On the nose of a robot's blue plastic cover there's a sunk field that should be filled by a dark panel. It is there for looks, but feet and trolleys will knock it. 200 a year.

Give positions as height above the floor and angle from the middle, about the upright axis of the nose's curve. The field's surface has a radius of 620 mm at 62 mm up and leans in by 1° with height. The cover's lower edge is 41 mm up, and the scanner slot's edge is 154 mm up. The field ends at 10.7° either side at 42 mm, at 13.5° at 98 mm, and at 15.8° at 154 mm, where flat flanks slope out to the surrounding surface. The field is 10 mm deep, and the panel should stay well below the surrounding surface. The cover is 3 mm ABS with two 4.5 mm holes at 10° either side, 56 mm up, and can be reached from behind before it is fitted.

A thin curved panel of this size is cheapest from flat sheet: 2 mm ABS, laser-cut and bent hot over a form. The cover is ABS too, so the two bond well and expand alike.

The outside radius is 621.5 mm, a plain cylinder, because sheet bends easily in one direction only. Mounted with the field's 1° lean, it departs from the slightly conical field by less than 0.1 mm, which the glue takes up.

The outline follows the field: 10.5° either side at the bottom and 15.6° at the top, 2 to 3 mm inside its corners, and from 42 to 154 mm high. The panel's sides are nearly straight while the field's bow outward, so halfway up the gap grows to about 4.5 mm. Glued in, it lies nearly 8 mm below the surrounding curve.

Two holes for M4 screws near the lower corners back up the bond where feet hit.

The model, in build123d:

```python
"""Fascia. The origin is the middle of its outside, 98 mm above the floor; y runs up the panel and z points out."""

import math
from build123d import *

SIDES = (-1, 1)  # left, right, seen from the front
CLEAR = {3: 3.4, 4: 4.5, 5: 5.5, 6: 6.6, 8: 9, 10: 11}
BOND = 0.1  # bond line
BODY_R = 630
HEM_Z = 62
DRAFT = 1
SLOT_Z0 = 154
FIELD_DEPTH = 10
FASCIA_T = 2
FASCIA = [(-10.5, 42), (10.5, 42), (15.6, SLOT_Z0), (-15.6, SLOT_Z0)]
FASCIA_SCREW, FASCIA_SCREW_Z = 10, 56


def lean(z):
    return (z - HEM_Z) * math.tan(math.radians(DRAFT))


def outline(points, radius=0, plane=Plane.XY):
    with BuildSketch(plane) as shape:
        turn = sum(a[0] * b[1] - a[1] * b[0] for a, b in zip(points, [*points[1:], points[0]]))
        Polygon(*(points if turn > 0 else points[::-1]), align=None)
        if radius:
            fillet(shape.vertices(), radius)
    return shape.sketch


def curved_panel(radius, thickness, corners, holes=(), hole=0):
    """A piece of a cylinder's wall, with its outside through the origin and its axis along y; corners and holes are (degrees, y)."""
    with BuildPart() as panel:
        loft([outline([(r * math.tan(math.radians(a)), y) for a, y in corners], plane=Plane.XY.offset(r - radius)) for r in (0.9 * radius, radius + 1)], ruled=True)
        with Locations(Pos(0, 0, -radius) * Rot(90, 0, 0) * Rot(0, 0, -90)):
            Cylinder(radius, radius, mode=Mode.INTERSECT)
            Cylinder(radius - thickness, radius, mode=Mode.SUBTRACT)
        for a, y in holes:
            with Locations(on_panel(radius, a, y)):
                Cylinder(hole / 2, 4 * thickness, mode=Mode.SUBTRACT)
    return panel.part


def on_panel(radius, angle, y=0):
    return Pos(0, y, -radius) * Rot(0, angle, 0) * Pos(0, 0, radius)


FASCIA_Z = (FASCIA[0][1] + SLOT_Z0) / 2
FASCIA_R = BODY_R - FIELD_DEPTH + FASCIA_T + BOND - lean(FASCIA_Z)


def fascia_form():
    return FASCIA_R, FASCIA_T, [(a, z - FASCIA_Z) for a, z in FASCIA], [(s * FASCIA_SCREW, FASCIA_SCREW_Z - FASCIA_Z) for s in SIDES], CLEAR[4]


result = curved_panel(*fascia_form())
```
